This part joins the two end plates of a trackside measuring slide along its back and carries an aluminium profile. Datum: x from the near plate's inner face, y from the profile's centreline toward the rail, z from the tops of the foot blocks.

- End plates: inner faces at x 0 and 455, each 1.5 mm thick. Each has a level slot 6.3 x 1.5 at y 5, z 0.6, and an upright slot 1.5 x 6.3 at y 11.6, z -28.5.
- Foot blocks, 30 x 30, with a 0.8 mm chamfer round the top, under both ends, y -19 to 11. Each has an M4 thread in its rail-side face, at x 15 and 440, z -10.
- Profile spacers on top: M5 screws from below at x 43, 113, 342 and 412, y 0.
- Buffer lugs hang down from y 13.5 outward.

Loads: 200 N down anywhere on the profile between the blocks, or 200 N lengthwise at one spacer. Outdoors, damp. Five a year.

The part has to span the 455 mm between the end plates, stay thin beside the buffer lugs and find its own place in the plates. An angle of 1.2 mm DC01 does this with one bend; it is laser-cut and zinc-plated against the damp.

The level top, 31 mm wide, rests on the blocks and takes the M5 screws. The web reaches 34 mm down and gives the stiffness. With 200 N in the middle of the 425 mm between the blocks' centres, the moment is at most 21,250 N mm. The web alone has 1.2 x 34²/6 = 231 mm³, so the stress stays under 92 MPa.

The web's outer face lies at y 12.2, which leaves 1.3 mm to the lugs. Tabs 6 mm wide and 3 mm long, two at each end, enter the plates' slots and locate the part in height and sideways. Clearance holes in the web meet the blocks' M4 threads. As drawn, the bend fouls the blocks when these screws draw the web tight: its inner radius is 1.2 mm and their chamfer only 0.8 mm, which holds the top 1.2 - √(1.2² - 0.4²) = 0.07 mm off them. The blocks' chamfer must grow to 1.5 mm. Four notches are cut into the outer edge.

The part in FreeCAD (millimetres):

```python
"""Shelf. The program's origin lies at x 227.5, y 116, z -62 of the brief's datum; the axes point the same way."""

import math

import FreeCAD as App
import Part
from FreeCAD import Vector

CLEAR = {3: 3.4, 4: 4.5, 5: 5.5, 6: 6.6}
SPAN = 455  # between the end plates
LEVELLING = 5  # each way
PAD_T = 2
DISC_T, LOCK_T = 9, 7
LOCK_Z = PAD_T + DISC_T + LEVELLING
FRAME_Z = LOCK_Z + LOCK_T  # underside of the foot blocks
FIELD_FOOT_Y = -120
BLOCK_W = 30
BLOCK_H = 39
WEB_SCREW_Z = 52
SHEET_T, SHEET_R = 1.2, 1.2
SHELF_Z = FRAME_Z + BLOCK_H  # underside
SHELF_EDGE = FIELD_FOOT_Y - BLOCK_W / 2
WEB_Y = FIELD_FOOT_Y + BLOCK_W / 2  # the web's field side
WEB_BOTTOM = 29
TAB_W = 6
TAB_L = 3
TOP_TAB_Y, WEB_TAB_Z = -111, 33.5
BAY_AT, BAY_L, BAY_Y = 52, 44, -112  # the two large notches, from the middle
TONGUE_L, TONGUE_Y = 26, -116
NICK_AT, NICK_L, NICK_Y = 150, 36, -128  # the two small notches
EAR_L, EAR_W = 8, 3
SHELF_HOLE_D, SHELF_HOLE_X, SHELF_HOLE_Y, TONGUE_HOLE_Y = 2.5, 16, -115, -111
WEB_HOLE_AT, WEB_SLOT_AT, WEB_SLOT = (401, 38), (327, 41), (4, 6)  # as x and z
WEB_NOTCH_X, WEB_NOTCH = 392, (12, 2)  # in the lower edge
RIM_R = 0.8
SPACER_PITCH = 70
SPACER_X = (78, SPAN - 78)
BEAM_Y = -116


def bend_section(x, centre, radius, thickness):
    """A right-angle bend in sheet, seen along its line."""
    def at(r, angle):
        a = math.radians(angle)
        return Vector(x, centre[0] + r * math.cos(a), centre[1] + r * math.sin(a))

    outer = radius + thickness
    edges = [
        Part.Arc(at(outer, 0), at(outer, 45), at(outer, 90)).toShape(),
        Part.makeLine(at(outer, 90), at(radius, 90)),
        Part.Arc(at(radius, 90), at(radius, 45), at(radius, 0)).toShape(),
        Part.makeLine(at(radius, 0), at(outer, 0)),
    ]
    return Part.Face(Part.Wire(edges))


def top_plate(x, y, length, width):
    """A rectangle of the level sheet, centred on x and starting at y."""
    return Part.makeBox(length, width, SHEET_T, Vector(x - length / 2, y, SHELF_Z))


def web_plate(x, z, length, height):
    """A rectangle of the upright sheet, centred on x and starting at z."""
    return Part.makeBox(length, SHEET_T, height, Vector(x - length / 2, WEB_Y, z))


def top_hole(x, y, diameter):
    return Part.makeCylinder(diameter / 2, SHEET_T, Vector(x, y, SHELF_Z))


def web_hole(x, z, diameter):
    return Part.makeCylinder(diameter / 2, SHEET_T, Vector(x, WEB_Y, z), Vector(0, 1, 0))


def shelf_top():
    """The level part of the shelf about its middle."""
    root = WEB_Y - SHEET_R
    top = top_plate(0, SHELF_EDGE, SPAN, root - SHELF_EDGE)
    top = top.fuse(top_plate(0, TOP_TAB_Y - TAB_W / 2, SPAN + 2 * TAB_L, TAB_W))
    notches, tongues, holes = [], [], []
    for side in (-1, 1):
        bay, nick = side * BAY_AT, side * NICK_AT
        notches += [
            top_plate(bay, SHELF_EDGE + EAR_W, BAY_L, BAY_Y - SHELF_EDGE - EAR_W),
            top_plate(bay, SHELF_EDGE - EAR_W, BAY_L - 2 * EAR_L, 2 * EAR_W),
            top_plate(nick, SHELF_EDGE + EAR_W, NICK_L, NICK_Y - SHELF_EDGE - EAR_W),
            top_plate(nick + side * EAR_L / 2, SHELF_EDGE - EAR_W, NICK_L - EAR_L, 2 * EAR_W),
        ]
        tongues.append(top_plate(bay, TONGUE_Y, TONGUE_L, root - TONGUE_Y))
        holes.append(top_hole(bay, TONGUE_HOLE_Y, SHELF_HOLE_D))
        holes.append(top_hole(side * (SPAN / 2 - SHELF_HOLE_X), SHELF_HOLE_Y, SHELF_HOLE_D))
    holes += [top_hole(x - SPAN / 2, BEAM_Y, CLEAR[5]) for x in SPACER_SCREWS]
    return top.cut(notches).fuse(tongues).removeSplitter().cut(holes)


def shelf_web():
    """The upright part of the shelf."""
    web = web_plate(0, WEB_BOTTOM, SPAN, SHELF_Z - SHEET_R - WEB_BOTTOM)
    web = web.fuse(web_plate(0, WEB_TAB_Z - TAB_W / 2, SPAN + 2 * TAB_L, TAB_W)).removeSplitter()
    slot = web_plate(WEB_SLOT_AT[0] - SPAN / 2, WEB_SLOT_AT[1] - WEB_SLOT[1] / 2, *WEB_SLOT)
    slot = slot.makeFillet(RIM_R, [e for e in slot.Edges if e.BoundBox.YLength > SHEET_T / 2])
    return web.cut([
        web_hole(-(SPAN - BLOCK_W) / 2, WEB_SCREW_Z, CLEAR[4]),
        web_hole((SPAN - BLOCK_W) / 2, WEB_SCREW_Z, CLEAR[4]),
        web_hole(WEB_HOLE_AT[0] - SPAN / 2, WEB_HOLE_AT[1], SHELF_HOLE_D),
        slot,
        web_plate(WEB_NOTCH_X - SPAN / 2, WEB_BOTTOM, *WEB_NOTCH),
    ])


SPACER_SCREWS = [x + side * SPACER_PITCH / 2 for x in SPACER_X for side in (-1, 1)]

bend = bend_section(-SPAN / 2, (WEB_Y - SHEET_R, SHELF_Z - SHEET_R), SHEET_R, SHEET_T).extrude(Vector(SPAN, 0, 0))
result = shelf_top().fuse([bend, shelf_web()]).removeSplitter()
Part.show(result)
```
